Each flange made in a progressive die gets two 9 mm bolt holes through 1.5 mm mild steel, and each hole needs a punch that stands 18.6 kN at worst. All heights are measured down from the hard plate behind the punch, with the tool shut: holder 0 to 29 mm with a 13 mm bore and a 17 x 5 mm head recess, stripper plate from 44 mm with a 14 mm hole, pad from 78 to 97.5 mm with a 9.06 mm guiding hole, die face at 99 mm with a 9.24 mm opening to be entered by 1 mm. A bought 3 x 40 mm pin, its 6 mm head lying 61.5 to 64.5 mm down under a 6 mm spring, must slide inside and knock off the oily slug; the tool sells 20 times a year, so 40 punches are needed, removable by hand and good for five sharpenings of 0.2 mm.

The slender point decides this punch. It is 9 mm thick, as the punch sets the hole's size, and the slug pin needs a 3.2 mm hole through it: 18,600 N / 55.6 mm² = 335 MPa. M2 at 61 HRC carries that and keeps its edge.

The 6.5 mm pocket for the pin's head and spring therefore ends 35.5 mm above the tip, inside the 13 mm shank. Carried down into the point it would leave a 1.25 mm wall and 611 MPa.

The point is 28 mm long, enough to pass the pad with 6 mm to spare, then widens over 4 mm to the shank. The shank is 0.01 mm under its bore, so the punch pushes out by hand, and a 16 x 5 mm head keeps the strip from pulling it down. A 2 mm vent opens sideways between holder and stripper, so no suction holds the slug.

Five sharpenings take 1 mm off the tip, which is the whole of its entry: at 99 mm long the punch would only reach the die face. So 0.2 mm must come off the tool's stops at each sharpening, to let it shut that much lower. The point still passes the pad then, with 5 mm to spare after the fifth.

Forty a year are turned and drilled from bar, hardened and ground.

The model, in FreeCAD:

```python
"""Piercing punch, with its cutting tip at z = 0 and the hard plate behind it at z = 100."""

import FreeCAD as App
import Part
from FreeCAD import Vector

NECK_R, NECK_DEPTH, NECK_SETBACK = 1, 0.3, 1.2  # run-out for the wheel under a ground shoulder
SNUG = 0.01
FLANGE_HOLE = 9
PUNCH_L, POINT_L, BLEND_L, HEAD_STEP, HEAD_H = 100, 28, 4, 3, 5
SHANK_D, BORE_SHANK_D = 13, 32
EJECTOR_PROUD = 1.5
SLUG_PIN_L = 40
SLUG_HEAD_H = 3
SLUG_PIN_GUIDE, SLUG_PIN_HOLE, SMALL_POCKET = SLUG_PIN_L - SLUG_HEAD_H - EJECTOR_PROUD, 3.2, 6.5
PUNCH_VENT, PUNCH_VENT_Z = 2, 60


def turned(profile):
    """Revolves a profile of (diameter, z), listed from the bottom up, about z."""
    points = [Vector(0, 0, profile[0][1])]
    points += [Vector(d / 2, 0, z) for d, z in profile]
    points += [Vector(0, 0, profile[-1][1]), points[0]]
    section = Part.Face(Part.makePolygon(points))
    return section.revolve(Vector(0, 0, 0), Vector(0, 0, 1), 360)


def neck_of(profile):
    """Diameter and height of the neck under a profile's shoulder."""
    d, z = next(a for a, b in zip(profile, profile[1:]) if a[1] == b[1])
    return d - 2 * NECK_DEPTH, z - NECK_SETBACK


def shouldered(profile):
    d, z = neck_of(profile)
    return turned(profile).cut(Part.makeTorus(d / 2 + NECK_R, NECK_R, Vector(0, 0, z)))


def headed(tip, shank, length, fit=0):
    """A profile that goes on from tip to a shank and a head."""
    return tip + [(shank + fit, length - HEAD_H), (shank + HEAD_STEP, length - HEAD_H), (shank + HEAD_STEP, length)]


def punch(point, shank):
    """The punch hangs by its head, and pushes out of the holder by hand for sharpening."""
    return headed([(point, 0), (point, POINT_L), (shank - SNUG, POINT_L + BLEND_L)], shank, PUNCH_L, -SNUG)


def ejector_bore(body, hole, guide, pocket):
    """Room for a sprung pin in a round punch, with a vent to the side."""
    body = body.cut(Part.makeCylinder(hole / 2, PUNCH_L + 2, Vector(0, 0, -1)))
    body = body.cut(Part.makeCylinder(pocket / 2, PUNCH_L - guide, Vector(0, 0, guide)))
    return body.cut(Part.makeCylinder(PUNCH_VENT / 2, BORE_SHANK_D, Vector(0, 0, PUNCH_VENT_Z), Vector(1, 0, 0)))


PIERCING_PUNCH = punch(FLANGE_HOLE, SHANK_D)

piercing_punch = shouldered(PIERCING_PUNCH)
piercing_punch = ejector_bore(piercing_punch, SLUG_PIN_HOLE, SLUG_PIN_GUIDE, SMALL_POCKET)

result = piercing_punch
Part.show(result)
```
